- Keeps the main ball bearing of a vacuum pump's shaft in its housing, and so fixes the shaft endwise.
- Bearing: 6204, 47 mm outside. Its outer ring stands 0.15 mm proud of the housing face and must be gripped; the seal and inner ring must stay free.
- Housing: aluminium, flat to 45 mm radius, with three M5 threads on 31 mm radius, 120° apart.
- A 28 mm spacer turns with the shaft through the middle.
- A counterweight sweeps past 7 mm above the bearing face. Everything fixed, screw heads (2.75 mm high) included, must stay below it.
- Axial load up to 50 N, from the rotor's weight when the head stands on end and from gas pressure.
- Cooling air at 5 to 40 °C; 1,000 needed a year.

A flat ring does the whole job, so it is laser cut from 3 mm stainless sheet and tumbled. It needs no coating and no machining.

The 41 mm bore overlaps the bearing's outer ring by 3 mm all round and clears the turning spacer by 6.5 mm. Because the bearing stands 0.15 mm proud, the ring lands on it before it reaches the housing, and the three screws nip it tight.

Thickness is limited by the counterweight: 3 mm of plate and 2.75 mm of screw head leave 1.25 mm of running clearance. The screws sit only 7.5 mm outside the bearing's edge, a short lever for a 50 N load.

The outside diameter is 74 mm. That leaves 3.25 mm of metal beyond the 5.5 mm screw holes and stays well within the flat face.

CAD program (CadQuery, mm):

```python
"""Bearing retainer."""

import cadquery as cq

CLEAR = {4: 4.5, 5: 5.5, 6: 6.6, 8: 9, 10: 11}
RETAINER_D, RETAINER_BORE, RETAINER_T = 74, 41, 3

result = (
    cq.Workplane("XY")
    .circle(RETAINER_D / 2)
    .circle(RETAINER_BORE / 2)
    .extrude(RETAINER_T)
    .polarArray(31, 30, 360, 3)
    .circle(CLEAR[5] / 2)
    .cutThruAll()
)
```
